Job: tie a moving saddle to its drive belt, on two axes of a soldering robot (400 pieces a year).

The belt is an endless HTD 3M loop, 15 mm wide, standing on edge between heights 35 and 50 above the axis bed. Its two runs are parallel. The driven run's toothed face lies 9.15 mm to one side of the centreline and faces inward; the other run mirrors it and must pass freely, with teeth 1.3 mm deep. The peak pull is 209 N, in both directions.

The saddle is a 10 mm plate with its underside at 52. It offers two M4 screws from above, 21 mm to each side of its middle and 1.5 mm off the centreline towards the driven run. Between them it has an opening 29 mm long, from 9 mm on the free side to 19.5 mm on the driven side. A separate jaw, 22 mm long, presses the belt home; it is fitted before the saddle and may stand up into that opening. A cover passes at 70.

Because the belt is endless, it can't be clamped by its ends. The block holds it by its teeth, in grooves milled across a face that lies exactly on the driven run.

There are 17 whole grooves and half a one at each end, at 3 mm pitch, 2 mm wide and 1.3 mm deep. Seven lie under the 22 mm jaw, so 209 N comes to 30 N a tooth. The body is 54 mm long, which also leaves room for the saddle's screws 42 mm apart. They enter M4 threads 10 mm deep from above.

A tongue 22 mm wide rises into the saddle's opening to 61, 1 mm below the saddle's top. It carries two M3 threads at height 55, above the belt, for the jaw's screws, which are tightened before the saddle goes on.

The back face stops 6 mm from the centreline. The free run's teeth reach in to 7.85 mm, which leaves 1.85 mm. The material is 6061-T6, anodised.

The model, in build123d:

```python
"""Belt block. The belt's teeth lie in its grooves"""

from math import pi
from build123d import *

PITCH = {2: 0.4, 2.5: 0.45, 3: 0.5, 4: 0.7, 5: 0.8, 6: 1, 8: 1.25, 10: 1.5}          # ISO 261
MGN15 = dict(w=15, h=10, pitch=40, sink=4.5, block_w=32, block_l=42, block_h=16, holes=(20, 25), tap=4)
WAY = {"+X": (1, 0, 0), "-X": (-1, 0, 0), "+Y": (0, 1, 0), "-Y": (0, -1, 0), "+Z": (0, 0, 1), "-Z": (0, 0, -1)}
HANGING = (Align.CENTER, Align.CENTER, Align.MAX)
CUT = Mode.SUBTRACT


def grid(us, vs):
    return [(u, v) for u in us for v in vs]


def both(half, middle=0):
    return (middle - half, middle + half)


def row(first, pitch, count):
    return [first + k * pitch for k in range(count)]


def mirrored(half):
    """A whole outline from its right half."""
    return [*half, *((-p[0], *p[1:]) for p in half[::-1])]


def on(face, level, points):
    """Places on the face that looks along "+X", "-Z" ...; points give the other two coordinates in the order x, y, z."""
    k = "XYZ".index(face[1])
    return [Location(Plane((*p[:k], level, *p[k:2]), z_dir=WAY[face])) for p in points]


def sweep_along(axis, start, end, sketch, mode):
    plane = {"X": Plane.YZ.offset(start), "Y": Plane.XZ.offset(-start), "Z": Plane.XY.offset(start)}[axis]
    extrude(plane * sketch, amount=end - start, dir=WAY["+" + axis], mode=mode)


def outline(points):
    """A polygon; a third number rounds that corner."""
    flat = [p[:2] for p in points]
    clockwise = sum(a[0] * b[1] - a[1] * b[0] for a, b in zip(flat, flat[1:] + flat[:1])) < 0
    with BuildSketch() as sketch:
        Polygon(*(flat[::-1] if clockwise else flat), align=None)
        for radius in sorted({p[2] for p in points if len(p) > 2 and p[2]}):
            fillet([sketch.vertices().sort_by_distance(p[:2])[0] for p in points if p[2:] == (radius,)], radius)
    return sketch.sketch


def prism(axis, start, end, points, mode=Mode.ADD):
    sweep_along(axis, start, end, outline(points), mode)


def slots(axis, start, end, length, width, points, angle=0, mode=CUT):
    with BuildSketch() as sketch:
        with Locations(*points):
            SlotOverall(length, width, rotation=angle)
    sweep_along(axis, start, end, sketch.sketch, mode)


def hole(places, d, depth):
    with Locations(*places):
        Cylinder(d / 2, depth, align=HANGING, mode=CUT)


def tapped(places, m, depth):
    """A blind thread, with its tap drill three pitches deeper."""
    hole(places, m, depth)
    hole(places, round(m - PITCH[m], 2), depth + 3 * PITCH[m])


def pulley_outside(teeth, pitch):
    return round(teeth * pitch / pi - 0.25 * pitch, 1)


PAD_TOP = 36
SADDLE_UNDER, SADDLE_THICK = PAD_TOP + MGN15["block_h"], 10
SADDLE_TOP = SADDLE_UNDER + SADDLE_THICK
BELT_TEETH, BELT_PITCH, BELT_WIDE, BELT_V = 20, 3, 15, 35                        # HTD 3M
TOOTH_WIDE, TOOTH_DEEP = 2, 1.3                        # grooves for HTD 3M teeth
BELT_RADIUS = pulley_outside(BELT_TEETH, BELT_PITCH) / 2
JAW_SCREWS = grid(both(6), [55])
BELT_BLOCK_SCREWS = grid(both(21), [1.5])

with BuildPart() as part:
    prism("Y", -6, BELT_RADIUS, mirrored([(27, BELT_V), (27, SADDLE_UNDER), (11, SADDLE_UNDER, 2.2), (11, SADDLE_TOP - 1)]))
    slots("Y", BELT_RADIUS - TOOTH_DEEP, BELT_RADIUS, BELT_WIDE + 3, TOOTH_WIDE, grid(row(-27, BELT_PITCH, 19), [BELT_V + BELT_WIDE / 2 - 0.5]), 90)
    hole(on("+Y", BELT_RADIUS, JAW_SCREWS), 3, BELT_RADIUS + 6)
    tapped(on("+Z", SADDLE_UNDER, BELT_BLOCK_SCREWS), 4, 10)

result = part.part
```
